The operator opens a folding lid each time he loads a wafer. This is its front half, the one he pulls. Distances run from the fold line toward the front.

- Opening in the hood: 760 mm wide; its front edge is 239 mm from the fold line.
- Rear half: joined by a weld-on piano hinge 700 mm long, its axis 18 mm below the outer face. The gap between the halves is 2 mm.
- Guide rollers: their lugs are welded inside both ends, 228 mm from the fold line.
- Window pane: 486 × 142 mm, glued behind on a 10 mm lap, its middle at 103 mm.
- Handle: two M4 screws 100 mm apart, at 21 mm.
- Pull: 30 N. Keep it under 2.5 kg.
- Water splashes inside; 40 a year.

With a 30 N pull the leaf has to be light, yet it mustn't twist, or its rollers jam. A shallow tray does that: 1.5 mm DC01, laser-cut, with all four edges folded up by 15 mm, and powder-coated. It weighs about 1.8 kg.

The tray is 758 × 237 mm, which leaves about 1 mm to the hood all round and half of the 2 mm gap at the fold. The flanges also give hinge and roller lugs something to be welded to.

The window is 466 × 122 mm, the pane less its 10 mm lap, with corners of 15 mm radius. It lies 16.5 mm off the leaf's middle, toward the fold. Between it and the fold edge a band of 41 mm remains, in which the two 4.5 mm handle holes sit. A 7.6 mm screw head there stays 7 mm clear of the pane.

The part in FreeCAD (millimetres):

```python
"""Front leaf. Origin: the middle of its outer face, 119.5 from the fold line; +Y points to the fold and +Z into the machine."""

import FreeCAD as App
import Part
from FreeCAD import Vector

SHEET = 1.5
SEAM = 2
CORNER_GAP = 0.3
LEAF_W = 758
LEAF_L = 237
LEAF_DEPTH = 15
LEAF_OFFSET = (LEAF_L + SEAM) / 2  # from the seam to the middle of a leaf
WINDOW, WINDOW_R, WINDOW_OFFSET = (466, 122), 15, 103
HANDLE_SPAN = 100
HANDLE_OFFSET = 21
M4_CLEARANCE = 4.5


def block(w, length, a, b, x=0, y=0):
    """A box centred on (x, y), from z = a to z = b."""
    return Part.makeBox(w, length, b - a, Vector(x - w / 2, y - length / 2, a))


def rounded_block(w, length, a, b, r):
    """A block with the two bottom edges that run along Y rounded."""
    box = block(w, length, a, b)
    edges = [e for e in box.Edges
             if abs(e.CenterOfMass.z - a) < 0.01 and abs(abs(e.CenterOfMass.x) - w / 2) < 0.01]
    return box.makeFillet(r, edges)


def channel(w, length, depth, t=SHEET):
    """A folded sheet with two flanges up, running along Y. Each bend has the inside radius t."""
    outside = rounded_block(w, length, 0, depth, 2 * t)
    inside = rounded_block(w - 2 * t, length, t, depth + t, t)
    return outside.cut(inside)


def tray(w, h, depth, t=SHEET):
    """A sheet with its outer face on z = 0 and four flanges folded up. Above the corner reliefs they reach out to meet."""
    side_r, short = 2 * t, t + CORNER_GAP
    sides = channel(w, h - 4 * t, depth, t)
    ends = channel(h, w - 2 * side_r, depth, t).rotated(Vector(0, 0, 0), Vector(0, 0, 1), 90)
    flanges = []
    for side in (-1, 1):
        flanges.append(block(t, h - 2 * short, side_r + t, depth, x=side * (w - t) / 2))
        flanges.append(block(w - 2 * short, t, side_r + t, depth, y=side * (h - t) / 2))
    return sides.multiFuse([ends] + flanges).removeSplitter()


leaf = tray(LEAF_W, LEAF_L, LEAF_DEPTH)

window = block(*WINDOW, 0, SHEET, y=LEAF_OFFSET - WINDOW_OFFSET)
window = window.makeFillet(WINDOW_R, [e for e in window.Edges if e.BoundBox.ZLength > SHEET / 2])
leaf = leaf.cut(window)

for side in (-1, 1):
    at = Vector(side * HANDLE_SPAN / 2, LEAF_OFFSET - HANDLE_OFFSET, 0)
    leaf = leaf.cut(Part.makeCylinder(M4_CLEARANCE / 2, SHEET, at))

result = leaf
Part.show(result)
```
